Closes the mouth of one slot in a motor's stator, so that no wire can slip out toward the rotor.

- Radii from the shaft's axis: bore 39; mouth 2.2 mm wide up to 40; full slot width of 4.1 mm from 40.8. From there each flank opens by 5°.
- A 0.3 mm insulating liner covers the flanks and ends at radius 41.0. It stands out 3 mm at both ends of the 210 mm stack.
- The rotor's surface is at 38.3 and must not be touched.
- Bare steel may not face the wires; overlap the liner by at least 2 mm.
- It is drawn in along the slot together with the coil, then soaked in resin.
- Class F, 155 °C.
- 54,000 a year.

The piece has to insulate as well as close the slot, in little height. A solid strip would take room from the copper, so I fold a U from 0.3 mm film. It is cut on a steel-rule die and bent hot over a mandrel. PPSU is good for 180 °C, above class F.

The round of the U faces the mouth. It is about 3.4 mm across, so it can't pass the 2.2 mm opening. It bulges slightly into the mouth but stays 0.7 mm short of the bore.

The legs point into the slot, inside the liner, and lap it by 2.5 mm. The mandrel splays each by 10°, wider than the flanks. At the flanks' own 5° they wouldn't hold: they would stay 0.02 mm clear of the liner on each side, and 0.12 mm once the liner lies against the steel. 10° sets the tips 0.21 mm further out, so even then each is pressed back by 0.09 mm. The film is springy: pinched shut it slides in, then it opens against the liner and stays put until the resin sets.

At 216 mm it ends flush with the liner, 3 mm outside the stack at each end.

The part in CadQuery (millimetres):

```python
"""Slot wedge."""

import math
import cadquery as cq

STACK_L = 210
SLOTS = 36
TOOTH_W = 3
LINER_T, LINER_CUFF, SLOT_PLAY, FILM_PLAY = 0.3, 3, 0.1, 0.02
WEDGE_ROUND, WEDGE_LEG, WEDGE_SPLAY = 41.4, 2.5, 10  # the wedge is a U of film, drawn free; its legs lap inside the liner's, and splay wider than the flanks to press on them


def polar(radius, angle):
    return radius * math.cos(math.radians(angle)), radius * math.sin(math.radians(angle))


def inscribed(x, slots, tooth):
    """The radius of the circle at x that touches both flanks."""
    return x * math.sin(math.pi / slots) - tooth / 2


LINER_L = STACK_L + 2 * LINER_CUFF
WEDGE = (LINER_T, inscribed(WEDGE_ROUND, SLOTS, TOOTH_W) - SLOT_PLAY - FILM_PLAY - 2 * LINER_T, -WEDGE_SPLAY, WEDGE_LEG, LINER_L)


def folded_film(thick, inner, splay, leg, length):
    """Insulating film, folded into a U; the origin is the centre of its bend, 41.4 from the shaft's axis, and x points to that axis."""
    outer = inner + thick
    (xi, yi), (xo, yo) = [polar(radius, 90 + splay) for radius in (inner, outer)]
    dx, dy = polar(leg, 180 + splay)
    return (
        cq.Workplane("XY")
        .moveTo(xi, yi)
        .threePointArc((inner, 0), (xi, -yi))
        .lineTo(xi + dx, -yi - dy)
        .lineTo(xo + dx, -yo - dy)
        .lineTo(xo, -yo)
        .threePointArc((outer, 0), (xo, yo))
        .lineTo(xo + dx, yo + dy)
        .lineTo(xi + dx, yi + dy)
        .close()
        .extrude(length)
    )


result = folded_film(*WEDGE)
```
